This insert divides the two front ports of a duplex LC fibre adapter, traps two sleeve tubes and carries a shutter leaf. Sizes in mm from the optical plane (y, front negative), centreline (x) and underside (z).

- Housing: room 10.95 wide, z 0.97 to 5.67, narrowing 0.15 degrees a wall; slot 0.9 wide, z 0.65 to 8.2, y -14.6 to -1.1. A roof window, 1.03 wide, starts at y -5.04 and runs 2.08 rearward. At the mouth the room's roof is rebated up to z 6.0, 6.25 wide and back to y -13.41. Above z 6.4 the front end is hollowed back to y -12 for the plugs' levers.
- Tubes: 2.92 across at x ±3.125, z 3.32; collars face forward at y -0.3. Withdrawn ferrules pull them forward with 5 N in all.
- Leaf: 0.05 thick, its fold 1.5 wide and 3.6 high, front at y -13.47. Open flaps lie back to y -4.2.
- A stray plug may push the front with 30 N.
- V-0; our moulding fills 0.8 walls. Assembly has ultrasonic welding. 500,000 a year.

I mould it in PBT-GF30 V0, as a blade 0.8 wide, the least that fills, which slides in the housing's slot. At the rear a plate, 0.8 thick, slips over both tubes and bears on their collars.

To lock it without another piece, the blade's top becomes a spring arm, 1.0 thick at its root, with a square barb. The barb rises 0.35 into the roof window, so 5 N on 0.8 × 0.35 is 18 MPa. Pushing it in strains the arm 1.5 × 1.0 × 0.35 / 6.3² = 1.3%, once.

The leaf folds round a web 1.4 wide, its 1.5 less two thicknesses, and the open flaps lie against that web. A nose in front shields the fold from stray plugs. The slit between them widens from 0.46 at its top to 0.54 and opens downward. The leaf slides up into it, and a lug staked across the foot holds it there.

The part in CadQuery (millimetres):

```python
"""Sleeve holder. As it is after the shutter is staked in, or as moulded."""

from math import radians, tan
import cadquery as cq

LENGTH = 29.2
WIDTH = 12.88
HEIGHT = 9.3
END = LENGTH / 2
LEDGE_Z, SCOOP, SCOOP_R = 6.4, 2.6, 2.3  # room for the plugs' levers
DRAFT, PLAY, FIT = 0.5, 0.03, 0.05  # FIT: the room on each side of a moulded piece
PITCH, PORT, AXIS_Z, PORT_TAPER, PORT_R = 6.25, 4.7, 3.32, 0.15, 0.12
FLOOR = AXIS_Z - PORT / 2
CEILING = AXIS_Z + PORT / 2
NARROWING = END * tan(radians(PORT_TAPER))  # of each wall, from the mouth to the optical plane
WINDOW_DRAFT = 3
WALL = 1.1  # from the optical plane to a port's bottom
TUBE_D = 2.92
COLLAR_T = 0.3
TUBE_PLAY = 0.025
SLOT_TOP = 8.2
KEEL_Z = 0.8
BLADE_W = 0.8
NOSE_W, NOSE_TAPER = 1.05, (2.0, 2.7)
CROSS_W, CROSS_T = 2.75, 0.28
CATCH_Y = -5.1
NOSE_L, SLIT, WEB_R, GUIDE_L, GUIDE_R = 1.1, 0.45, 0.08, 3.9, 0.55
PLATE_W = 10.4  # leaves room for the gate's stub on its edge
ARM_ROOT, ARM_T, ARM_TIP_T = -11.3, 1.0, 0.9
BARB_H, BARB_L, BARB_LAND, BARB_PLAY = 0.42, 1.6, 0.3, 0.04
INSET = NARROWING + FIT
WEB_BOTTOM, WEB_TOP = FLOOR + INSET, CEILING - INSET
LEAF_T = 0.05
FOLD_W = 1.5
FOLD_H = 3.6
STAKE_Z = AXIS_Z - FOLD_H / 2 - PLAY  # the fold stands on the stake, which keeps the flaps off the floor
MOUTH = cq.Plane((0, -END, 0), (-1, 0, 0), (0, 1, 0))


def make_scoops():
    """What is hollowed out of each end above the ledge."""
    return (
        cq.Workplane("YZ", origin=(0, 0, LEDGE_Z + HEIGHT / 2))
        .rarray(2 * (END - SCOOP) + HEIGHT, 1, 2, 1)
        .box(HEIGHT, HEIGHT, 2 * WIDTH)
        .edges("|X")
        .fillet(SCOOP_R)
    )


staked = True

scoops = make_scoops()
web_h, top = WEB_TOP - WEB_BOTTOM, SLOT_TOP - INSET
back = cq.Plane.named("XZ", (0, -COLLAR_T, AXIS_Z))
barb = CATCH_Y + (HEIGHT - SLOT_TOP) * tan(radians(WINDOW_DRAFT)) + BARB_PLAY


def make_web(width, length, radius):
    """A drafted bar along the blade and astride it, rounded at its front corners."""
    upper = width / 2
    lower = upper - web_h * tan(radians(DRAFT))
    return (
        cq.Workplane(back)
        .polyline([(-lower, -web_h / 2), (lower, -web_h / 2), (upper, web_h / 2), (-upper, web_h / 2)])
        .close()
        .extrude(length - COLLAR_T)
        .faces("<Y")
        .edges("not |X")
        .fillet(radius)
    )


# the guide for the plugs' noses, then the web on which the open flaps lie; the fold seats on its front corners
web = make_web(PITCH - PORT + 2 * (NARROWING - TUBE_PLAY), GUIDE_L, GUIDE_R).union(
    make_web(FOLD_W - 2 * LEAF_T, END - NOSE_L - SLIT, WEB_R)
)

# blade: from the keel in the floor's groove up to the spring arm and its barb
holder = (
    cq.Workplane("YZ", origin=(-BLADE_W / 2, 0, 0))
    .polyline([
        (-END, KEEL_Z), (-WALL - INSET, KEEL_Z), (-WALL - INSET, WEB_TOP), (ARM_ROOT, WEB_TOP), (ARM_ROOT, top - ARM_T),
        (barb + BARB_L, top - ARM_TIP_T), (barb + BARB_L, top), (barb + BARB_LAND, top + BARB_H), (barb, top + BARB_H),
        (barb, top), (-END, top),
    ])
    .close()
    .extrude(BLADE_W)
    .edges("|X")
    .edges(cq.selectors.BoxSelector((-WIDTH, ARM_ROOT - PLAY, 0), (WIDTH, ARM_ROOT + PLAY, HEIGHT)))
    .fillet(BLADE_W / 2)
    .cut(scoops)
)

# nose, in front of the shutter's fold
nose_side = [
    (BLADE_W / 2, NOSE_TAPER[0]),
    (NOSE_W / 2 - PLAY, NOSE_TAPER[1]),
    (NOSE_W / 2, CEILING),
]
nose = (
    cq.Workplane(MOUTH)
    .polyline(nose_side + [(-x, z) for x, z in reversed(nose_side)])
    .close()
    .extrude(NOSE_L)
)
holder = (
    holder.union(nose)
    .faces("<Y")
    .edges(cq.selectors.BoxSelector((-WIDTH, -LENGTH, KEEL_Z + PLAY), (WIDTH, 0, CEILING - PLAY)))
    .fillet(PORT_R)
)

# cross arm
cross_arm = cq.Workplane(MOUTH).center(0, CEILING + CROSS_T / 2).rect(CROSS_W, CROSS_T).extrude(NOSE_L)
holder = holder.union(cross_arm)

# the slit that takes the fold from below
slit_back, slit_w = NOSE_L + SLIT - END, SLIT + 2 * FIT
slit_h = AXIS_Z + FOLD_H / 2 + FIT
slit = (
    cq.Workplane("YZ", origin=(-BLADE_W, 0, 0))
    .polyline([
        (slit_back - slit_w, 0),
        (slit_back, 0),
        (slit_back, slit_h),
        (slit_back - slit_w + slit_h * tan(radians(2 * DRAFT)), slit_h),
    ])
    .close()
    .extrude(2 * BLADE_W)
)
holder = holder.cut(slit).union(web)

# a lug under the keel is staked across the slit's foot
lug_h = STAKE_Z - FLOOR
lug = cq.Workplane("XY").box(BLADE_W, slit_w, lug_h, centered=(True, False, False)).translate(
    (0, slit_back - (slit_w if staked else 0), (STAKE_Z if staked else KEEL_Z) - lug_h)
)
holder = holder.union(lug)

# plate: it slips over the front sleeve tubes and bears on their collars
plate_outline = (
    cq.Sketch()
    .rect(PLATE_W, web_h)
    .vertices()
    .fillet(2 * PORT_R)
    .reset()
    .rarray(PITCH, 1, 2, 1)
    .circle(TUBE_D / 2 + TUBE_PLAY, mode="s")
    .reset()
)
plate = cq.Workplane(back).placeSketch(plate_outline).extrude(WALL - COLLAR_T)

result = holder.union(plate)
```
